Background: a narrow sheet-metal cabinet on a robot carriage holds a welding power source on top of its water cooler. This part is the cabinet's floor.

Datum: the middle of the floor, with x along the cabinet.

- The cabinet's shell, 695 × 250 mm outside, is welded on round the edge; one long side is open for access.
- The floor lies on a steel tray 8 mm thick, which can be tapped.
- The cooler's feet have four 6.6 mm holes, at x = −292 and 252, y = −72 and −2. Its end flanges reach x = −302 and 262. Cooler and source weigh 74 kg.
- A split cable entry for a 70 mm hole in 3 mm sheet sits at x = 302, y = 2.
- The carriage accelerates at up to 3.2 m/s².
- Hall air with metal dust.
- 100 cabinets a year.

The tray underneath is stiff, so this floor only has to close the cabinet and hold it in place. The cable entry settles the thickness at 3 mm. DC01 welds well to the shell and is painted with it.

The cooler's four screws pass through the floor into the tray. The 74 kg, which push with 74 × 3.2 = 240 N when the carriage accelerates, therefore load the tray and not the sheet.

Four more M6 screws hold the cabinet itself, at x = ±312.5 and y = ±60. That is just beyond the cooler's flanges, so the empty cabinet can be screwed down first and the cooler slid in afterwards. At the cable end they leave about 20 mm of sheet to the 70 mm hole.

All eight screw holes are 6.6 mm and come from the same laser cut as the outline, so no drilling follows. The outline is that of the shell, with 4 mm corners.

CAD program (OpenSCAD, mm):

```openscad
// Welder floor.

$fn = 96;
eps = 0.01;

CLEAR_M6 = 6.6;  // ISO 273, medium

SHELL_T = 2;
CABINET_FLOOR_T = 3;

// Welder cabinet
w = 695;
d = 250;
duct = [302, 2];
hole = 70;

COOLER = [520, 170, 280];
COOLER_IN = [-20, -37];

// Evenly spaced about zero.
function row(count, pitch) = [for (k = [0 : count - 1]) (k - (count - 1) / 2) * pitch];

function grid(xs, ys) = [for (x = xs, y = ys) [x, y]];

function cabinet_screws() = grid(row(2, w - 70), row(2, d - 130));

// The four screws of a unit (length, width, height) that stands on a flange at each end.
function foot_places(size) = grid(row(2, size[0] + 24), row(2, size[1] - 100));

module drilled(places, d, depth) {
    for (place = places)
        translate([place[0], place[1], -eps])
            cylinder(d = d, h = depth + 2 * eps);
}

module rounded_rectangle(size, r) {
    offset(r = r)
        square([size[0] - 2 * r, size[1] - 2 * r], center = true);
}

difference() {
    linear_extrude(height = CABINET_FLOOR_T)
        difference() {
            rounded_rectangle([w, d], 2 * SHELL_T);
            translate(duct)
                circle(d = hole);
        }
    drilled(cabinet_screws(), CLEAR_M6, CABINET_FLOOR_T);
    translate(COOLER_IN)
        drilled(foot_places(COOLER), CLEAR_M6, CABINET_FLOOR_T);
}
```
